Behind its front side sheet, a 12 kV switchgear cabinet needs a left side wall that reaches from 465 to 1450 mm behind the frame's front and from the floor to 2210 mm, ties floor, roof, rear post, partitions and cross beams together, and stays smooth inside, because the partitions are lowered along it. Splices join it to the front side sheet, and it also holds the bearer of the truck's rail and the brackets of the shutters' levers and springs. Two lifting lugs hang on it at 598 and 1266 mm behind the front; if two of the cabinet's four lugs carry all 720 kg, each pulls upward with 720 × 9.81 / 2 = 3.5 kN. An end cover stands 20 mm outside it and hides it, pulled in at 1360 mm behind the front and 150, 730, 1480 and 2060 mm up; the room is indoors with condensation, the works cut blanks up to 1250 mm wide, and 600 are needed a year.

The complete side would be 1450 x 2210 mm, too large both ways for a 1250 mm table, so it is divided at 465 mm. This rear piece is 985 mm wide, and both lifting points fall on it.

It is a flat 2 mm sheet, punched from coated steel. The coating deals with condensation, and the end cover hides the sheet, so it gets no paint.

Partitions, beams, rear post, floor, roof, splices, bearer and shutter brackets are riveted through 4.9 mm holes, countersunk from outside to 9 mm. The cone is 1.2 mm deep and leaves 0.8 mm of straight hole. Each lug has two larger seats, 6.6 mm with an 11 mm rim, for stronger rivets that take its 3.5 kN in shear.

The end cover's four screws need more thread than 2 mm gives. Their M6 holes have collars drawn 1.5 mm outward, into the gap under the cover, so nothing stands in the partitions' way inside.

The part in FreeCAD (millimetres):

```python
"""Rear side left."""

import math

import FreeCAD as App
import Part
from FreeCAD import Vector

BOTH = (-1, 1)
RIVET_HOLE = 4.9
RIVET_HEAD = 9
RIVET_CONE = 120
HEAVY_RIVET_HOLE = 6.6
HEAVY_RIVET_HEAD = 11
COLLAR_H = 1.5  # drawn round a tapped hole in sheet
DEPTH = 1450  # of the frame; 1500 over the doors
TOP = 2210  # of the roof
T = 2
POST_DEPTH = 80
POST_RIVET_Y = 30
LIP_LINE = 19
RIM = 40  # flanges of floor, sills, roof and instrument floor
SEAM_Y = 465  # between front and rear side sheets
WALL_Y = 783  # rear face of the contact wall
LEDGE_Z, BUS_FRONT, BUS_REAR, BUS_FLOOR = 1700, 590, 1287, 1245  # busbar compartment
BEARER_Z = (795, 880)
RAIL_Z = 827
LUG_Y = (598, 1266)
LUG_W = 56
COVER_SCREW_EDGE, COVER_SCREW_Z = 90, (150, 730, 1480, 2060)
CT_Y = 1140
CT_Z = 1180
CABLE_D = 34
CABLE_Y = 1271
CLEAT_Z = 200
RAMP_Z = 160  # of the truck's ramps, above the rails
SHUTTER_PIVOT_Y = SEAM_Y
SHUTTER_ANCHOR = (609, 1298)
HANGER_H = 70
HANGER_BAR = 4
SWITCH_BEAM_Y = 945


def sides(ys, zs):
    """Places on the side sheets, as (y, z) in the frame."""
    return [(y, z) for y in ys for z in zs]


def within(row, y0, y1):
    return [(y, z) for y, z in row if y0 <= y < y1]


def countersink(sheet, row, d, rim, cone):
    """Countersunk holes with their heads in the sheet's outer face."""
    h = rim / 2 / math.tan(math.radians(cone / 2))
    holes = [Part.makeCylinder(d / 2, T, Vector(y0 - y, z, 0)) for y, z in row]
    heads = [Part.makeCone(0, rim / 2, h, Vector(y0 - y, z, T - h)) for y, z in row]
    return sheet.cut(holes).cut(heads)


def tapped(sheet, row, m):
    """Tapped holes with collars drawn on the sheet's far side."""
    collars = [Part.makeCylinder((m + T) / 2, COLLAR_H, Vector(y0 - y, z, T)) for y, z in row]
    holes = [Part.makeCylinder(m / 2, T + COLLAR_H, Vector(y0 - y, z, 0)) for y, z in row]
    return sheet.fuse(collars).cut(holes)


LONG_ROW = (120, 430, 500, 920, 1330)
FLOOR_RIVETS = sides(LONG_ROW, [RIM / 2])
ROOF_RIVETS = sides((*LONG_ROW[:-1], DEPTH - POST_DEPTH - 12), [TOP - RIM / 2])
POST_RIVETS = sides((POST_RIVET_Y, DEPTH - POST_RIVET_Y), range(60, TOP, 420))
SPLICE_RIVETS = sides((SEAM_Y - 20, SEAM_Y + 20), (300, 560, 1130, 1660))
BEARER_RIVETS = sides((160, 690), (BEARER_Z[0] - 21, BEARER_Z[1] + 21))
LEDGE_RIVETS = sides((630, 725), [LEDGE_Z - LIP_LINE])
BUS_FRONT_RIVETS = sides([BUS_FRONT + LIP_LINE], (1740, 2130))
BUS_FLOOR_RIVETS = sides((860, 1210), [BUS_FLOOR - LIP_LINE])
BUS_REAR_RIVETS = sides([BUS_REAR - LIP_LINE], (1290, 1640, 2130))
WALL_RIVETS = sides([WALL_Y - LIP_LINE], (960, 1290, 1620))
LUG_RIVETS = sides([y + k * LUG_W / 4 for y in LUG_Y for k in BOTH], [TOP - 22])
END_COVER_HOLES = sides((COVER_SCREW_EDGE, DEPTH - COVER_SCREW_EDGE), COVER_SCREW_Z)
CT_BEAM_RIVETS = sides((CT_Y - 100, CT_Y, CT_Y + 100), [CT_Z + LIP_LINE])
CLEAT_BEAM_RIVETS = sides([CABLE_Y + CABLE_D / 2 + LIP_LINE], (CLEAT_Z - 16, CLEAT_Z + 16))
HANGER_MID_Z = SHUTTER_ANCHOR[1] + (HANGER_H - HANGER_BAR) / 2
HANGER_RIVETS = sides([SHUTTER_ANCHOR[0] + LIP_LINE], (HANGER_MID_Z - 25, HANGER_MID_Z + 25))
PIVOT_BRACKET_RIVETS = sides((SHUTTER_PIVOT_Y - 50, SHUTTER_PIVOT_Y + 50), (RAIL_Z + RAMP_Z - 40, RAIL_Z + RAMP_Z + 40))
SWITCH_BEAM_RIVETS = sides([SWITCH_BEAM_Y - LIP_LINE], (540, 665, 790))
THIN_SIDE_RIVETS = [*FLOOR_RIVETS, *ROOF_RIVETS, *POST_RIVETS, *SPLICE_RIVETS, *BEARER_RIVETS, *LEDGE_RIVETS, *BUS_FRONT_RIVETS, *BUS_FLOOR_RIVETS, *BUS_REAR_RIVETS, *CLEAT_BEAM_RIVETS]
THICK_SIDE_RIVETS = [*WALL_RIVETS, *CT_BEAM_RIVETS, *SWITCH_BEAM_RIVETS, *PIVOT_BRACKET_RIVETS, *HANGER_RIVETS]

y0 = SEAM_Y
y1 = DEPTH

# The sheet lies flat: x runs forward from the seam, y up, z outward
p = Part.makeBox(y1 - y0, TOP, T, Vector(y0 - y1, 0, 0))
p = countersink(p, within(THIN_SIDE_RIVETS + THICK_SIDE_RIVETS, y0, y1), RIVET_HOLE, RIVET_HEAD, RIVET_CONE)
p = countersink(p, LUG_RIVETS, HEAVY_RIVET_HOLE, HEAVY_RIVET_HEAD, RIVET_CONE)
p = tapped(p, within(END_COVER_HOLES, y0, y1), 6)

result = p.removeSplitter()
Part.show(result)
```
